A servo drives each joint of a small robot through this part, which sits on its output shaft and carries a bracket of 1 mm sheet. Heights are from the case's face. The shaft has 24 teeth, 5.8 mm over the tips and 5.3 mm at the roots, and ends 1.9 mm up; its teeth start 0.8 mm below the face, inside an 8.8 mm hole. A 2.6 mm screw in its end has a head 6.4 mm wide and 1.4 mm high. The bracket slides on from the side and must lie 4.5 mm up; it has four 2.3 mm holes on a 14 mm circle, for tapping screws 2 mm thick and 5 mm long. The joint stalls at 0.73 N m. Yearly output is 54,000.

Fine teeth inside and 54,000 pieces a year call for moulding, and the torque for glass-filled nylon. At stall the teeth carry 0.73 / 0.0028, about 260 N. Over 24 teeth, about 2.3 mm long between their lead-ins and 0.25 mm high, that is about 19 MPa. To get that length, an 8.2 mm hub goes down into the hole in the case.

The disc is 20 mm across, which leaves 2.2 mm of plastic outside each screw hole, and 3 mm thick. A 5 mm screw enters 4 mm past the bracket, so each hole has a small boss underneath that makes it 4.1 mm deep and still clears the case by 0.4 mm. Each of the four screws takes 26 N at stall.

The centre screw's head lies in a well 1.5 mm deep, below the face, so the bracket can slide across it. A 0.5 mm bevel round the upper edge leads the bracket on.

CAD program (build123d, mm):

```python
"""Horn. z runs up the shaft's axis, and the case's face lies at z = 19."""

import math
from functools import cache
from build123d import *

CUT = Mode.SUBTRACT
LEAD_IN = 0.3  # at the mouth of the toothed bore
FORK_LEAD_IN = 0.5  # round the upper edge, over which the bracket slides
HORN_FACE = 23.5
PILOT = 1.6
SPLINE_D, SPLINE_ROOT, SPLINE_TEETH, SPLINE_Z = 5.8, 5.3, 24, (18.2, 20.9)
HORN_D, HORN_T, HORN_HUB, HORN_CIRCLE = 20, 3, 8.2, 14
HORN_BOSS, HORN_GRIP = 4, 4.1  # under each hole, for two diameters of thread
HORN_HOLES = [(sx * HORN_CIRCLE / math.sqrt(8), sy * HORN_CIRCLE / math.sqrt(8)) for sx in (-1, 1) for sy in (-1, 1)]
HORN_SEAT, HORN_WELL = 22, 7  # the centre screw lies flush in a well
CENTRE_CLEARANCE = 2.8


def polar(r, degrees):
    return r * math.cos(math.radians(degrees)), r * math.sin(math.radians(degrees))


def outline(*corners):
    """A flat face through corners (x, y) or (x, y, radius)."""
    points, edges, ends = [Vector(*c[:2]) for c in corners], [], []
    for k, corner in enumerate(corners):
        p, radius = points[k], corner[2] if len(corner) > 2 else 0
        a, b = (points[k - 1] - p).normalized(), (points[(k + 1) % len(points)] - p).normalized()
        half = math.radians(a.get_angle(b)) / 2
        ends.append((p + a * radius / math.tan(half), p + b * radius / math.tan(half)))
        if radius:
            edges.append(Edge.make_three_point_arc(ends[k][0], p + (a + b).normalized() * radius * (1 / math.sin(half) - 1), ends[k][1]))
    edges += [Edge.make_line(a[1], b[0]) for a, b in zip(ends, ends[1:] + ends[:1]) if (a[1] - b[0]).length > 1e-6]
    return Face(Wire(edges))


def circles(d, centres=((0, 0),)):
    with BuildSketch() as sketch:
        with Locations(*centres):
            Circle(d / 2)
    return sketch.sketch


def prisms(sketch, z0, z1, draft=0, on=Plane.XY):
    """A sketch drawn out from height z0 to z1 over a plane; with draft it narrows on the way."""
    way, solids = Vector(0, 0, abs(z1 - z0)), []
    for face in sketch.faces():
        solid = Solid.extrude_taper(face if face.normal_at().Z > 0 else -face, way, draft) if draft else Solid.extrude(face, way)
        solids.append(on.location * Pos(0, 0, z0) * (solid if solid.center().Z * (z1 - z0) > 0 else solid.mirror(Plane.XY)))
    return solids


def rise(sketch, z0, z1, draft=0, mode=Mode.ADD, on=Plane.XY):
    add(prisms(sketch, z0, z1, draft, on), mode=mode)


def holes(d, centres, z0, z1, draft=0, on=Plane.XY):
    rise(circles(d, centres), z0, z1, draft, CUT, on)


def mouth(d, z, inward, x=0, size=LEAD_IN):
    """The lead-in of a bore that opens at height z and runs up (1) or down (-1) from there."""
    with Locations((x, 0, z + inward * size / 2)):
        Cone(d / 2 + size * (inward > 0), d / 2 + size * (inward < 0), size, mode=CUT)


CENTRE = [(0, 0)]


def spline(play=0):
    return outline(*(polar((SPLINE_ROOT if k % 2 else SPLINE_D) / 2 + play, k * 180 / SPLINE_TEETH) for k in range(2 * SPLINE_TEETH)))


def horn_disc():
    rise(circles(HORN_D), HORN_FACE - FORK_LEAD_IN, HORN_FACE - HORN_T, 1)
    rise(circles(HORN_D), HORN_FACE - FORK_LEAD_IN, HORN_FACE, 45)
    rise(circles(HORN_BOSS, HORN_HOLES), HORN_FACE - HORN_T, HORN_FACE - HORN_GRIP, 1)
    holes(HORN_WELL, CENTRE, HORN_FACE, HORN_SEAT)
    holes(PILOT, HORN_HOLES, HORN_FACE, HORN_FACE - HORN_GRIP)


@cache
def make_horn():
    with BuildPart() as horn:
        rise(circles(HORN_HUB), HORN_FACE - HORN_T, SPLINE_Z[0] + 0.1)
        horn_disc()
        rise(spline(0.02), *SPLINE_Z, mode=CUT)
        mouth(SPLINE_ROOT + 0.1, SPLINE_Z[0] + 0.1, 1)
        holes(CENTRE_CLEARANCE, CENTRE, SPLINE_Z[1], HORN_SEAT)
    return horn.part


result = make_horn()
```
